Two long members, left and right, tie a spraying drone's decks together. Measure x forward from the rotor centre and z from mid-height.

- The decks are 40 mm apart. The member runs from x = −213 to 265 and may be 20 mm wide.
- Each deck is held by M4 screws at x = −160, −70, 35 and 168. An M3 cover screw comes through the upper deck at x = 228, 3.5 mm outboard of the middle.
- M6 tank screws pass vertically at x = −10 and 132.
- Cables cross through 27 mm ways at x = 80 and 112.
- Each leg's M5 bolts enter the outer face at x = ±203.3, z = −7.4 and x = ±193.1, z = 7.4. They pull on a threaded block, 28 × 10 × 30 mm high, behind that face; their tips reach up to 15 mm in.
- Battery guides need 6 mm rivet-nut holes outside at x = −135 and −51, z = 0.

A hard landing puts up to 276 N into a leg. Chemical spray; 600 a year.

The leg blocks have to sit behind the outer face, so the member is hollow, and one section along its whole length makes it an extrusion. I choose 6063-T6, sawn to 478 mm, drilled and tapped in a jig, then anodised against the spray.

The section is 16 × 40 mm. Webs of 1.8 mm leave 12.4 mm inside for the 10 mm block, and the 32 mm inner height takes its 30 mm. The flanges are 4 mm, which gives an M4 screw between five and six turns of thread without any insert.

The leg holes run through both webs, because a bolt tip 15 mm in enters the inner one. The two cable ways leave 5 mm of web between them.

I want one part for both sides. The right member is the left one turned over, which keeps the rivet-nut holes outside. So the flange threads are the same top and bottom, and each leg hole is repeated at the opposite height.

The part in FreeCAD (millimetres):

```python
"""Side rail."""

import math

import FreeCAD as App
import Part
from FreeCAD import Vector

BOTH = (1, -1)


def sin(degrees):
    return math.sin(math.radians(degrees))


def cos(degrees):
    return math.cos(math.radians(degrees))


def tan(degrees):
    return math.tan(math.radians(degrees))


def paired(points):
    """Each point and its mirror image across the centre line."""
    return [(x, side * y) for x, y in points for side in (BOTH if y else (1,))]


CLEAR = {3: 3.4, 4: 4.5, 5: 5.5, 6: 6.6}  # clearance holes by thread
ARM_Z = 396
RAIL_W, RAIL_H, RAIL_WEB, RAIL_FLANGE, RAIL_Y = 16, 40, 1.8, 4, 87
TAIL_X = -213
BOW_X = 265
LEG_R = 88
LEG_RAKE = 34
LEG_LEAN = 12
LEG_BEND_X = 292
FOOT_D = 40
SKID_Z = FOOT_D / 2
LEG_SLOPE = ((ARM_Z - SKID_Z) / cos(LEG_LEAN) - LEG_R * (1 + sin(LEG_RAKE))) / cos(LEG_RAKE)  # the leg's straight run, from its bend to midway between its two bolts
RAIL_SCREW_X, TANK_SCREW_X, CABLE_PORT_X, CABLE_PORT_D = (-160, -70, 35, 168), (-10, 132), (80, 112), 27
CANOPY_SCREWS = paired([(228, 90.5)])
RUNNER_SCREW_X = (-135, -51)
RIVET_NUT_D = 6
SOCKET_TURN = math.degrees(math.atan(tan(LEG_RAKE) / cos(LEG_LEAN)))  # of the leg and its line of bolts from upright, on the rail's outer face
SOCKET_X = LEG_BEND_X + LEG_R * cos(LEG_RAKE) - LEG_SLOPE * sin(LEG_RAKE)
LEG_BOLTS = (-9, 9)
RAIL_BOLTS = [(end * (SOCKET_X - s * sin(SOCKET_TURN)), s * cos(SOCKET_TURN)) for end in BOTH for s in LEG_BOLTS]


def rod(at, along, d, length):
    return Part.makeCylinder(d / 2, length, Vector(*at), Vector(*along))


def rounded_bar(width, height, radius):
    """A bar of the rail's length, with its long edges rounded."""
    length = BOW_X - TAIL_X
    bar = Part.makeBox(length, width, height, Vector(TAIL_X, -width / 2, -height / 2))
    return bar.makeFillet(radius, [e for e in bar.Edges if abs(e.Length - length) < 0.01])


def rail_tube():
    """Thick flanges take the decks' screws."""
    outside = rounded_bar(RAIL_W, RAIL_H, 1)
    inside = rounded_bar(RAIL_W - 2 * RAIL_WEB, RAIL_H - 2 * RAIL_FLANGE, 0.8)
    return outside.cut(inside)


def drilled(shape, holes):
    """Cuts holes given as (mouth, direction, diameter, depth, tapped)."""
    return shape.cut([rod(at, along, d, depth) for at, along, d, depth, _ in holes])


def flange_threads(xs):
    return [((x, 0, face * RAIL_H / 2), (0, 0, -face), 4, RAIL_FLANGE + 3, True) for x in xs for face in BOTH]


def rail_holes():
    """The right rail is the left one turned over, so each hole has its twin."""
    across = [(x, 0, CABLE_PORT_D) for x in CABLE_PORT_X] + [(x, face * z, CLEAR[5]) for x, z in RAIL_BOLTS for face in BOTH]
    # each leg bolt's twin is its mirror image in z
    x, y = CANOPY_SCREWS[0]
    return [*flange_threads(RAIL_SCREW_X), *(((x, y - RAIL_Y, face * RAIL_H / 2), (0, 0, -face), 3, RAIL_FLANGE + 3, True) for face in BOTH),
            *(((x, 0, RAIL_H / 2), (0, 0, -1), CLEAR[6], RAIL_H, False) for x in TANK_SCREW_X), *(((x, RAIL_W / 2, z), (0, -1, 0), d, RAIL_W, False) for x, z, d in across),
            *(((x, RAIL_W / 2, 0), (0, -1, 0), RIVET_NUT_D, 4, False) for x in RUNNER_SCREW_X)]


rail = drilled(rail_tube(), rail_holes())

result = rail
Part.show(result)
```
